Four oil hoses enter the head of a grapple's rotator from one side, where scrap can strike their fittings from below. This part shields them. Heights count from the underside of the head's round flange, distances from its upright axis.
- Flange: 218 mm across, 27 mm high.
- Port face: 92 mm out at most. Ports lie 13 and 42 mm to each side of the middle, 41 to 60 mm high; their hose nuts are 22 mm across flats and end about 166 mm out.
- Ears: two cast walls across the flange, well above the guard in height. They reach 68 mm to each side of the middle, and have 4 mm fillets at the foot.
- Two M12 screws rise through the flange on a 186 mm circle, 67.5° to each side of the port direction, and end 63 mm high. They also clamp the rotator, with about 60 kN each.
- Nothing may project below the flange.
- It takes knocks from scrap. Yearly need: 50.

The shield has to be thick at the rim, stiff at the screws and shaped around a flange. One iron casting does this without welding, and ductile iron takes knocks without cracking. Its underside is flat, so the pattern is simple and needs no core.

A tray 24 mm thick reaches 195 mm out, beyond the hose nuts, and is 236 mm wide. Its top stays below the lowest nut. The outer edges are bevelled on top. The tray is open toward the head, where the port block stands.

A wing on each side rises to 48 mm and reaches over the flange. That leaves 21 mm of iron under each nut for the clamp load, and 15 mm of screw above for the nut. Milling cuts a 220 mm recess, 27 mm high, so the guard sits over the 218 mm flange with 1 mm all round. Two 13 mm holes take the screws. Upright walls have 1.5° of draft.

Where the wings lie on the flange, they start 72.7 mm from the middle, less than 1 mm clear of the ears' fillets. Castings can vary by more than that, and a wing that rides on a fillet doesn't seat under its nut. The lower inner edge of each wing must therefore get a 3 mm chamfer, which the model still lacks.

The model, in build123d:

```python
"""Hose guard."""

import math
from build123d import *

HEAD_D, HEAD_FLANGE_H, DRAFT = 218, 27, 1.5
TIE_PCD = 186
TIES = 8
TIE_HOLE = 13
TIE_ANGLES = [360 / TIES * (k + 0.5) for k in range(TIES)]
GUARD_TIES = [TIE_ANGLES[1], TIE_ANGLES[-2]]  # these two also hold the hose guard
TRAY_HALF, TRAY_REACH, TRAY_CORNER, TRAY_RIM, TRAY_H = 118, 195, (168, 86), 6, 24
TRAY_SLOPE, TRAY_IN, TRAY_BACK = 42, 72, 96
GUARD_RECESS = HEAD_D + 2
WING_H, WING_TOP, WING_FOOT, WING_KNEE = 48, 66, (100, 101), 25
LOW = (Align.CENTER, Align.CENTER, Align.MIN)
UP = (0, 0, 1)


def polar(r, angle, centre=(0, 0)):
    return (centre[0] + r * math.cos(math.radians(angle)), centre[1] + r * math.sin(math.radians(angle)))


def drilled(d, depth, at, along, pointed=False, point=118):
    with Locations(Plane(at, z_dir=along)):
        Cylinder(d / 2, depth, align=LOW, mode=Mode.SUBTRACT)
        if pointed:
            with Locations((0, 0, depth)):
                Cone(d / 2, 0, d / 2 / math.tan(math.radians(point / 2)), align=LOW, mode=Mode.SUBTRACT)


SLOPE = math.tan(math.radians(DRAFT))


def guard_casting():
    """A bevelled tray under the four ports, with a wing each side of them."""
    half = [(0, TRAY_HALF), (TRAY_CORNER[0], TRAY_HALF), (TRAY_REACH, TRAY_CORNER[1])]
    wing = [(0, TRAY_IN), (WING_FOOT[0], TRAY_IN), WING_FOOT, (WING_KNEE, TRAY_HALF - 1), (0, TRAY_HALF - 1)]
    run = (TRAY_H - TRAY_RIM) * math.tan(math.radians(TRAY_SLOPE))
    with BuildPart() as guard:
        for z, inset in ((0, 0), (TRAY_RIM, SLOPE * TRAY_RIM), (TRAY_H, run)):
            with BuildSketch(Plane.XY.offset(z)):
                side = [(1 + SLOPE * z, TRAY_HALF - inset), (half[1][0] - inset / 2, TRAY_HALF - inset), (TRAY_REACH - inset, half[2][1] - inset / 2)]
                Polygon(*[(x, -y) for x, y in side], *side[::-1], align=None)
        loft(ruled=True)
        with BuildSketch():  # open toward the head
            Rectangle(2 * TRAY_BACK, 2 * TRAY_IN + 2)
        extrude(amount=TRAY_H, taper=-DRAFT, mode=Mode.SUBTRACT)
        with BuildPart(mode=Mode.PRIVATE) as wings:
            with BuildSketch():
                Polygon(*wing, align=None)
                mirror(about=Plane.XZ)
            extrude(amount=WING_H, dir=UP, taper=DRAFT)
            split(bisect_by=Plane((WING_TOP, 0, WING_H), z_dir=(WING_H - TRAY_H, 0, WING_FOOT[0] - WING_TOP)), keep=Keep.BOTTOM)
        add(wings.part)
    return guard.part


with BuildPart() as guard:
    add(guard_casting())
    drilled(GUARD_RECESS, HEAD_FLANGE_H, (0, 0, 0), UP)  # sits over the flange of the head
    for angle in GUARD_TIES:
        drilled(TIE_HOLE, WING_H, (*polar(TIE_PCD / 2, angle), 0), UP)

result = guard.part
```
